- Two of these hold the ends of a steel pin in a toy robot's foot. A link that keeps the foot level turns on the pin.
- Datum: the pin's axis, with x = 0 in the link's middle, y rearward, z up.
- Pin: 3 mm diameter, 10 mm long, centred. The link's eye is 4.2 mm wide and 6.8 mm across.
- The foot offers two bosses with faces at x = 6.4 and 3.05 mm holes at y = ±5, z = -14.1.
- Between bosses and pin, the lug passes a slot in the foot's deck, 16.8 mm long in y.
- Above the deck it stands in a slot of the moving shin, whose wall is at x = 7.2. The ankle's 8.4 mm pivot lies at y = -8.1, z = 7.4.
- Load: 50 N per lug along the link, which swings from 7.5° forward of upright to 85° rearward.
- The same piece should serve both sides of both feet: 240,000 a year.

With the link laid back, 50 N pulls sideways 14 mm above the holes. Over their 10 mm pitch that puts 50 x 14 / 10 = 70 N on each peg, up on one and down on the other. I choose moulded acetal: it is tough in small sections and slides well beside the link.

The plate is 4 mm thick, from x = 2.3 to 6.3, so the link has 0.2 mm a side and the shin 0.9 mm. It is 16 mm wide at the pegs and narrows to 8 mm round the pin, clear of the ankle's pivot.

One peg is round, places the lug and takes the 50 N as well. The other is a diamond, 3 mm high but only 2.4 mm long, so it stops turning without fighting the holes' pitch. At 70 N its 4.5 mm² shears at 16 MPa.

The 2.96 mm pin hole is blind, so two lugs shut the pin in.

CAD program (CadQuery, mm):

```python
"""Ankle lug. One of the two plates that shut in the leg link's pin; origin on that pin. Its round peg places it, and its diamond peg stops it turning."""

import math
import cadquery as cq


def polar(centre, radius, angle):
    return centre[0] + radius * math.cos(math.radians(angle)), centre[1] + radius * math.sin(math.radians(angle))


def both(half):
    """A symmetric outline from its right half."""
    return [*half, *[(-p[0], *p[1:]) for p in reversed(half) if p[0]]]


ANKLE = (-2, 52)
FOLD = 85  # degrees at ankles, hips and waist
DRAFT = 1.2
BORE_DRAFT = 0.6
PEG = 3
DECK = 34.1
LEG_CRANK = 11  # the leg links make a parallelogram with the legs
ANKLE_PIN = polar(ANKLE, LEG_CRANK, -FOLD / 2)
LUG_IN, LUG_OUT, LUG_PEG_Y, LUG_PEG_Z, LUG_HALF, ANKLE_PIN_L = 2.3, 6.3, 5, 30.5, 8, 10
LUG_DIAMOND = [(1.2, 0), (0.3, 1.5), (-0.3, 1.5), (-1.2, 0), (-0.3, -1.5), (0.3, -1.5)]
GRIP = 0.04
LINK_PIN = 3


def inset(points, by):
    """A counterclockwise outline moved inward."""
    sides = zip(points, points[1:] + points[:1])
    ways = [cq.Vector(p[1] - q[1], q[0] - p[0]).normalized() for p, q in sides]
    out = []
    for k, p in enumerate(points):
        a, b = ways[k - 1], ways[k]
        move = (a + b) * (by / (1 + a.dot(b)))
        out.append((p[0] + move.x, p[1] + move.y))
    return out


def prism(points, root, tip, corner):
    """An outline drawn along x from root to tip, narrowing by the draft.
    corner rounds the outline (a point's third number overrides it)."""
    count = len(points)
    rounds = [p[2] if len(p) > 2 else corner for p in points]
    foot = [p[:2] for p in points]
    crown = inset(foot, (tip - root) * math.tan(math.radians(DRAFT)))
    sides = [sum(math.dist(o[i], o[(i + 1) % count]) for o in (foot, crown)) / 2 for i in range(count)]

    def bends(outline, level):
        """The control points of each rounded corner."""
        places = [cq.Vector(level, y, z) for y, z in outline]
        out = []
        for i, p in enumerate(places):
            before = min(rounds[i] / sides[i - 1], 0.5)
            after = min(rounds[i] / sides[i], 0.5)
            out.append([p + (places[i - 1] - p) * before, p, p + (places[(i + 1) % count] - p) * after])
        return out

    low, high = bends(foot, root), bends(crown, tip)
    faces, low_rim, high_rim = [], [], []
    for i in range(count):
        j = (i + 1) % count
        arcs = cq.Edge.makeBezier(low[i]), cq.Edge.makeBezier(high[i])
        faces.append(cq.Face.makeRuledSurface(*arcs))
        low_rim.append(arcs[0])
        high_rim.append(arcs[1])
        a, b, c, d = low[i][2], low[j][0], high[j][0], high[i][2]
        if (b - a).Length > 1e-6:
            faces.append(cq.Face.makeFromWires(cq.Wire.makePolygon([a, b, c, d], close=True)))
            low_rim.append(cq.Edge.makeLine(a, b))
            high_rim.append(cq.Edge.makeLine(d, c))
    for rim in (low_rim, high_rim):
        faces.append(cq.Face.makeFromWires(cq.Wire.assembleEdges(rim)))
    return cq.Workplane(obj=cq.Solid.makeSolid(cq.Shell.makeShell(faces)))


def turned(centre, profile):
    """A solid of revolution along x from (diameter, level) points, closed on its axis."""
    rim = [(h, d / 2) for d, h in profile]
    return (
        cq.Workplane("XY", origin=(0, *centre))
        .polyline([(rim[0][0], 0), *rim, (rim[-1][0], 0)])
        .close()
        .revolve(360, (0, 0), (1, 0))
    )


def bore(centre, d, start, end):
    """A hole along x with a lead-in at start; it runs 0.2 past end."""
    way = math.copysign(1, end - start)
    return turned(centre, [(d + 0.9, start - way * 0.2), (d, start + way * 0.25), (d, end + way * 0.2)])


pegs, top = LUG_PEG_Z - ANKLE_PIN[1], DECK + 0.5 - ANKLE_PIN[1]
outline = both([(LUG_HALF, pegs - 2.5), (LUG_HALF, top), (4.2, top + 2.5), (4, 4, 4)])

round_peg = turned((-LUG_PEG_Y, pegs), [(PEG + 0.06, LUG_OUT - 1), (PEG - 0.02, LUG_OUT + 3), (PEG - 0.6, LUG_OUT + 3.3)])
diamond_peg = (
    cq.Workplane("YZ", origin=(LUG_OUT - 1, LUG_PEG_Y, pegs))
    .polyline(LUG_DIAMOND)
    .close()
    .extrude(4, taper=BORE_DRAFT)
)

result = (
    prism(outline, LUG_IN, LUG_OUT, 1)
    .union(round_peg)
    .union(diamond_peg)
    .cut(bore((0, 0), LINK_PIN - GRIP, LUG_IN, ANKLE_PIN_L / 2 - 0.15))
)
```
